Design the nut that squeezes two soft ferrules round a 10 mm lance, so that the lance holds its height against 12 N of vacuum and weight. One turn back must free it. The fixed gland below has an M16 x 1 male thread over the last 9 mm before its end face, which is the datum, and a wider shoulder 11 mm below that face. The ferrules, 13.4 mm across, stand 5 mm proud of it. The lance's 18 mm head comes down on the nut as its lower stop, so the nut's outer end must be 8 mm above the datum when tight. Tightening takes 1 N m, with a spanner or by hand. Vapour and solvent may reach it; 20 a year.

Two heights settle this nut: the ferrules end 5 mm above the gland, and the stop has to be at 8 mm. The difference is a 3 mm crown, whose flat inside presses the ferrules and whose outside catches the lance's head.

Below the crown the nut reaches 7 mm down the gland, so it is 15 mm long, with about six full threads engaged. It starts 4 mm above the shoulder, and can follow the ferrules as they wear. The M16 x 1 thread is 10 mm deep, with 2 mm of core bore beyond it as room for the tap.

The lance passes through 10.2 mm, too narrow a gap for the soft ferrules to squeeze out at 1 N m. A 19 mm hexagon leaves 1.5 mm of wall over the thread, enough at that torque, and the outer end tapers to 15 mm.

It is turned from 316L bar, with the flats milled in the same holding. Since its mate is stainless too, the thread needs grease.

The part in build123d (millimetres):

```python
"""Gland nut. Its lower end is z = 0, which lies 7 below the gland's end face when the nut is tight; the crown is on top."""

from math import radians, sqrt, tan
from types import SimpleNamespace as Sizes
from build123d import *

NUT_AF = 19
NUT_H = 15
NUT_CONE = Sizes(d=18, top=15, h=2)
PASSAGE = 10.2
NUT_THREAD, NUT_PITCH = 16, 1
NUT_CROWN = 3
NUT_TAPPED = 10
UP = (Align.CENTER, Align.CENTER, Align.MIN)
DOWN = (Align.CENTER, Align.CENTER, Align.MAX)


def half_section(*points):
    """A face through (radius, height) points, to be revolved about z."""
    with BuildSketch(Plane.XZ) as face:
        with BuildLine():
            Polyline(*points, close=True)
        make_face()
    return face.sketch


def hexagon(af, z, height):
    """A spanner hexagon with its corners turned off at 30 degrees; one corner points to +x."""
    r, land = af / sqrt(3) + 0.1, af / 2 - 0.3
    drop = (r - land) * tan(radians(30))
    with BuildPart() as part:
        with BuildSketch(Plane.XY.offset(z)):
            RegularPolygon(af / 2, 6, major_radius=False)
        extrude(amount=height)
        revolve(half_section((0, z), (land, z), (r, z + drop), (r, z + height - drop), (land, z + height), (0, z + height)), Axis.Z, mode=Mode.INTERSECT)
    return part.part


with BuildPart() as nut:
    add(hexagon(NUT_AF, 0, NUT_H - NUT_CONE.h))
    with Locations((0, 0, NUT_H)):
        Cone(NUT_CONE.d / 2, NUT_CONE.top / 2, NUT_CONE.h, align=DOWN)
    Cylinder((NUT_THREAD - NUT_PITCH) / 2, NUT_H - NUT_CROWN, align=UP, mode=Mode.SUBTRACT)
    Cylinder(NUT_THREAD / 2, NUT_TAPPED, align=UP, mode=Mode.SUBTRACT)
    Hole(PASSAGE / 2)

result = nut.part
```
